- Holds the operator's controls of a film slitter, on a slanted cabinet face turned toward the operator's place in front of the winding shafts.
- That face is flat for about 400 mm of width. Its opening is 342 × 768 mm, centred 1,118 mm above the floor.
- A touchscreen, 271 × 213 mm, has a 240 × 184 mm body behind it and four M4 screws on 256 × 150 mm.
- Four air circuits each have a hand valve (46 mm grip), a gauge (54 mm across) and a regulator (28 mm).
- There are also seven push buttons (30 mm), an emergency stop (42 mm), a fifth regulator, two selectors and two shaft valves (46 mm grip).
- All but the screen have 22 mm threaded necks with nuts 27 mm across.
- Everything together weighs about 3 kg. It is worked by hand all day in a dry hall.
- 60 a year.

Twenty-five devices share the same neck, so the panel is a flat sheet with 25 holes of 22.5 mm and one cut-out for the screen. All are laser-cut in one pass, which suits 60 a year.

The screen sits at the top, its middle 1,400 mm above the floor. Two rows of buttons follow, with the emergency stop at the outer end of the second. Below them each air circuit has its own column: valve, gauge, regulator. The operator sees at once which knob moves which needle. Columns are 77 mm apart, which leaves 23 mm between gauges. The last row holds five devices at 70 mm.

At 386 × 816 mm the panel covers the opening by 22 mm at the sides and 24 mm at top and bottom. Six M5 screws in that margin let it come off with all its devices.

The material is 2 mm brushed stainless steel 304. It needs no paint, which hands would wear off around the knobs.

CAD program (build123d, mm):

```python
"""Control panel."""

from build123d import *

def corners_of(width, height, about=(0, 0)):
    return [(about[0] + a * width / 2, about[1] + b * height / 2) for a in (-1, 1) for b in (-1, 1)]


def row_of(pitch, count, about=0):
    return [about + (k - (count - 1) / 2) * pitch for k in range(count)]


sheet = 2
panel_size = (386, 816)
panel_screws = [(u, v) for u in row_of(366, 2) for v in row_of(396, 3)]
screen_v = 282
screen_cutout = (240, 184)
screen_screws = corners_of(256, 150)
device_hole = 22.5
device_rows = [[(u, v) for u in row_of(77, 4)] for v in (106, 27, -62, -141, -223)] + [[(u, -302) for u in row_of(70, 5)]]
standing = (Align.CENTER, Align.CENTER, Align.MIN)


def boss(spots, d, z0, z1, plane=Plane.XY, mode=Mode.ADD):
    with Locations(*[plane.location * Pos(u, v, min(z0, z1)) for u, v in spots]):
        Cylinder(d / 2, abs(z1 - z0), align=standing, mode=mode)


def drill(spots, d, z0, z1, plane=Plane.XY):
    boss(spots, d, z0, z1, plane, Mode.SUBTRACT)


with BuildPart() as part:
    with BuildSketch():
        RectangleRounded(*panel_size, 4)
        with Locations((0, screen_v)):
            RectangleRounded(screen_cutout[0] + 1, screen_cutout[1] + 1, 1, mode=Mode.SUBTRACT)
    extrude(amount=sheet)
    drill([spot for row in device_rows for spot in row], device_hole, 0, sheet)
    drill(panel_screws, 5.5, 0, sheet)
    drill([(u, v + screen_v) for u, v in screen_screws], 4.5, 0, sheet)

result = part.part
```
